Design the web of the wing spar. It stands between two carbon caps, 8 mm wide, holds them apart and carries the shear.

Measure from the inboard end. The spar is 892 mm long. The caps' inner faces are 27.1 mm apart at the inboard end and 13.5 mm at the outboard end, tapering evenly. The wing's joiner sleeve lies behind the spar and loads it through two bonded blocks, at 0 to 20 mm and 160 to 200 mm. In a 4 g gust they push with 380 N in opposite directions. Five 3 mm ribs run right through from the wing's nose to its rear, at 252, 269, 429, 612 and 772 mm, and have to cross the spar, which is swept and meets them 4.4° off square. All is bonded inside a closed wing.

Each aircraft has two wings, so 600 a year.

Shear between two caps asks for a thin, flat, stiff strip that glues well. Plywood of 3 mm does that, and a laser cuts the taper and the slots in one pass.

The critical stretch lies between the two sleeve blocks. There the web is 24.6 mm deep at its shallowest, against the outer block, so 380 N gives 380 / (3 × 24.6) = 5.1 MPa of shear. I leave this stretch whole: the first slot comes at 252 mm, beyond the outer block.

The five ribs are halved with the web. Each slot is 3.45 mm wide: a 3 mm rib crosses the web askew and takes up 3.24 mm, which leaves 0.1 mm for glue on each side. It is open from above down to the spar's middle. The ribs can then be dropped on from above, and half the web's depth still runs through at each crossing.

The long edges are straight and follow the caps with a 0.05 mm glue gap, from 27 mm deep at the root to about 13 mm at the tip. The same piece serves left and right wings.

CAD program (OpenSCAD, mm):

```openscad
// Spar web. x along the span, slotted from above for the ribs beyond the sleeve.

$fn = 96;

SKIN = 0.85;
GLUE = 0.19;  // glue line between a skin and what is bonded to it
FILLED = 0.25;  // more, for filled epoxy, between skin and cap at the wing's root; it fades to nothing at the tip
PLY = 3;
EDGE = 1;  // half the thickness of a trailing edge

// span position, leading edge, chord, then [high, crest, flat] of the upper and the lower side
WING_ROOT = [72, 0, 230, [23, 69, 48], [10.5, 28, 176]];
WING_TIP = [980, 97, 121, [12.5, 36, 48], [6, 15, 93]];
SLOPES = [0.19, 0.05];  // upper and lower side
FLAP_FROM = 510;
ROOT_Y = WING_ROOT[0];
TIP_Y = WING_TIP[0];
BOOM_Y = 340;
SPIGOT = 10;
SPAR_AT = 0.25;  // share of the chord
CAP = [8, 1];  // width and thickness of a cap
ROOT_RIB = 8;
HARDPOINT = 14;
RIBS = [
    BOOM_Y - (HARDPOINT + PLY) / 2 - 0.1,
    BOOM_Y + (HARDPOINT + PLY) / 2 + 0.1,
    FLAP_FROM - 2,
    690,
    850
];
INSIDE = SKIN + GLUE;
eps = 0.01;

function between(y, root, tip) = root + (tip - root) * (y - ROOT_Y) / (TIP_Y - ROOT_Y);

function leading(y) = between(y, WING_ROOT[1], WING_TIP[1]);

function trailing(y) = leading(y) + between(y, WING_ROOT[2], WING_TIP[2]);

// Control points [x, z] of one side of an end section, so deep under the surface.
function section(panel_end, side, depth) =
    let (
        i = side < 0 ? 1 : 0,
        slope = SLOPES[i],
        le = panel_end[1],
        chord = panel_end[2],
        high = panel_end[3 + i][0],
        crest = panel_end[3 + i][1],
        flat = panel_end[3 + i][2],
        back = EDGE - depth * norm([1, slope]),
        top = high - depth,
        run = back + slope * flat
    )
    [for (p = [
        [depth, 0],
        [depth, top / 2],
        [0.42 * crest + 0.4 * depth, top],
        [crest, top],
        [chord - flat - (top - run) / slope, top],
        [chord - flat, run],
        [chord - depth, back + slope * depth]
    ]) [le + p[0], side * p[1]]];

// Control points of the upper (1) or lower (-1) side at y: nose, back and flat run, so deep under the surface.
function flank(y, side, depth) =
    let (p = between(y, section(WING_ROOT, side, depth), section(WING_TIP, side, depth)))
    [[p[0], p[1], p[2], p[3]], [p[3], p[4], p[5]], [p[5], p[6]]];

function bezier(points, t) =
    len(points) == 1
        ? points[0]
        : bezier([for (i = [0 : len(points) - 2]) points[i] + (points[i + 1] - points[i]) * t], t);

// Height of a curve at x, by bisection.
function curve_z(points, x, low = 0, high = 1, steps = 20) =
    let (t = (low + high) / 2, p = bezier(points, t))
    steps == 1 ? p[1]
        : p[0] < x ? curve_z(points, x, t, high, steps - 1)
        : curve_z(points, x, low, t, steps - 1);

// Height of the wing's surface over its chord plane.
function skin_z(x, y, side, depth) =
    let (curves = flank(y, side, depth))
    curve_z(x <= curves[0][3][0] ? curves[0] : x <= curves[1][2][0] ? curves[1] : curves[2], x);

function spar_x(y) = leading(y) + SPAR_AT * (trailing(y) - leading(y));

// The outer face of a spar cap.
function cap_z(y, side) =
    side * min([for (way = [-1, 1])
        abs(skin_z(spar_x(y) + way * CAP[0] / 2, y, side, INSIDE + between(y, FILLED, 0)))]);

function spar_middle(y) = (cap_z(y, 1) + cap_z(y, -1)) / 2;

SPAR_ENDS = [ROOT_Y + ROOT_RIB + 0.3, TIP_Y - SPIGOT - 0.5];
SPAR_WAY = norm([spar_x(1) - spar_x(0), 1]);  // length along the spar per unit of span
SPAR_LENGTH = (SPAR_ENDS[1] - SPAR_ENDS[0]) * SPAR_WAY;

edge = CAP[1] + 0.05;

module web() {
    polygon([
        [0, cap_z(SPAR_ENDS[0], -1) + edge],
        [SPAR_LENGTH, cap_z(SPAR_ENDS[1], -1) + edge],
        [SPAR_LENGTH, cap_z(SPAR_ENDS[1], 1) - edge],
        [0, cap_z(SPAR_ENDS[0], 1) - edge]
    ]);
}

module rib_slots() {
    width = PLY + 0.45;
    for (y = RIBS)
        translate([(y - SPAR_ENDS[0]) * SPAR_WAY - width / 2, spar_middle(y) - 0.05])
            square([width, 30]);
}

rotate([90, 0, 0])
    linear_extrude(height = PLY, center = true)
        difference() {
            web();
            rib_slots();
        }
```
